The camera of a flying camera mount stands on this part, which hangs between two upright plates and tilts with them. Datum: the centre of its underside, x along its length.

- The upright plates stand 109 mm apart. Each is held by two M2 screws along x, at y = ±8, z = 3, put in from outside.
- Camera: up to 90 mm wide and 200 g, fixed from below by a 1/4-20 tripod screw. Some cameras have their thread in the middle, others 12 to 23 mm to one side.
- Landings put 10 N on the tray, at worst at mid-span.
- The tray swings fore and aft, so it may be at most 30 mm wide.
- Hands and camera bodies touch it.
- 1,000 a year, as light as is sensible.

The end screws settle how it is made. Folded from 1.5 mm sheet, the ends would give an M2 screw fewer than four threads. Milled from solid 6061, they can be 2.5 mm thick, which gives six, while the floor stays at 1.5 mm. The ends are 5 mm high, enough to surround threads at z = 3.

The tray is 24.5 mm wide. With 10 N at mid-span the moment is 10 × 104 / 4 = 260 N·mm. Beside the camera hole 18 mm of width is left, and the stress is about 40 MPa, well below yield.

A 6.5 mm hole in the middle clears the tripod screw, and an 18 mm slot centred at x = 17.5 serves cameras with an offset thread. Three 12 mm holes save mass where no screw is needed. The openings are bevelled by 0.3 mm on the camera side and the end tops by 0.5 mm, since cameras and fingers touch these edges. All other edges are bevelled by 0.3 mm too, among them the floor's long edges, which fingers grip and which a camera deeper than 24.5 mm rests across: left sharp, they can cut a hand and scratch a camera. Only the inner mouths of the end threads have no bevel, since the screws fill them.

The model, in build123d:

```python
"""Tray."""

from build123d import *

M2 = 2
M3 = 3
TAP_DRILL = {M2: 1.6, M3: 2.5}
TAP_RUN_OUT = 1.5  # of plain hole under a blind thread
THREAD_MOUTH = 0.15
TRAY_L = 109
TRAY_W = 24.5
TRAY_T = 1.5
TRAY_END = (2.5, 5)  # thickness, height
TRAY_BEVELS = (0.3, 0.5)  # on all edges but the end tops, along the end tops
TRAY_HOLE_D = 12
TRAY_HOLES = (-35.5, -17, 38)
CAMERA_SCREW_D = 6.5  # clears the 1/4-20 UNC tripod screw
CAMERA_SLOT = (17.5, 18)  # centre, length
TRAY_SCREWS = 16
TRAY_SCREW_Z = 3
X = Vector(1, 0, 0)
Y = Vector(0, 1, 0)
ON_FLOOR = (Align.CENTER, Align.CENTER, Align.MIN)


def at(point, z_dir, x_dir=None):
    """A place with its z axis along z_dir."""
    return Location(Plane(origin=point, x_dir=x_dir or (Y if abs(z_dir.X) > 0.9 else X), z_dir=z_dir))


def tapped_hole(d, depth, blind=False):
    """A thread with its lead-in, at the open locations."""
    CounterSinkHole(d / 2, d / 2 + THREAD_MOUTH, depth, counter_sink_angle=90)
    if blind:
        Hole(TAP_DRILL[d] / 2, depth + TAP_RUN_OUT)


with BuildPart() as tray:
    Box(TRAY_L, TRAY_W, TRAY_END[1], align=ON_FLOOR)
    with BuildSketch(Plane.XY.offset(TRAY_T)):
        Rectangle(TRAY_L - 2 * TRAY_END[0], TRAY_W)
    extrude(amount=TRAY_END[1], mode=Mode.SUBTRACT)
    with BuildSketch():
        with Locations(*[(x, 0) for x in TRAY_HOLES]):
            Circle(TRAY_HOLE_D / 2)
        Circle(CAMERA_SCREW_D / 2)
        with Locations((CAMERA_SLOT[0], 0)):
            SlotOverall(CAMERA_SLOT[1], CAMERA_SCREW_D)
    extrude(amount=TRAY_T, mode=Mode.SUBTRACT)
    bed = tray.faces().filter_by(Axis.Z).group_by(Axis.Z)[1][0]
    chamfer([edge for opening in bed.inner_wires() for edge in opening.edges()], TRAY_BEVELS[0])
    chamfer(tray.edges().group_by(Axis.Z)[-1].filter_by(Axis.Y), TRAY_BEVELS[1])
    rims = [edge for edge in tray.edges() if edge.center().Z < 0.01 or abs(edge.center().Y) > TRAY_W / 2 - 0.01]  # of the underside and the two long sides
    chamfer(rims, TRAY_BEVELS[0])
    with Locations(*[at((side * TRAY_L / 2, 0, TRAY_SCREW_Z), side * X) for side in (1, -1)]), GridLocations(TRAY_SCREWS, 0, 2, 1):
        tapped_hole(M2, TRAY_END[0])

result = tray.part
```
